- Middle of a levelling rod on a palletizing robot. The rod runs beside the lower arm and keeps the tool level.
- A cast steel eye is welded into each end. The eyes' centres are 1,280 mm apart, and each neck ends 95 mm from its centre. The necks will be shaped to suit the tube.
- Steady load: 3.4 kN, as 260 kg hangs 260 mm ahead of the wrist and the rod's lever falls to 197 mm. Allow three times that, 10 kN, in an emergency stop, pulling or pushing.
- Under 10 kN it may change length by 0.15 mm at most, so that the tool tilts by less than 1 mrad.
- It stands outside the arm, where forklifts and pallets knock it.
- 400 a year, painted after welding.

Between the necks 1,280 - 2 × 95 = 1,090 mm remain. The tube is sawn square to that length and needs no other work, since the eyes' spigots centre it for welding. S235 welds readily to cast steel.

Stiffness sets the least section: 10,000 × 1,090 / (210,000 × 0.15) = 346 mm². I take 45 × 4 mm tube with 515 mm², which gives 0.10 mm.

Buckling is no concern. With 109,000 mm⁴ over 1,280 mm between pivots, Euler's load is 138 kN, but S235 yields at 515 × 235 = 121 kN. Rankine's formula joins the two: the rod stands 1 / (1/121 + 1/138) = 64 kN, six times the 10 kN. The 4 mm wall leaves some steel for knocks and a sound weld.

The model, in FreeCAD:

```python
"""Lower rod tube."""

import FreeCAD as App
import Part
from FreeCAD import Vector

LOWER_ARM = 1280
ROD_D = 45
ROD_WALL = 4
EYE_NECK = 95

d = ROD_D
wall = ROD_WALL
length = LOWER_ARM - 2 * EYE_NECK

outer = Part.makeCylinder(d / 2, length)
bore = Part.makeCylinder(d / 2 - wall, length)

result = outer.cut(bore)
Part.show(result)
```
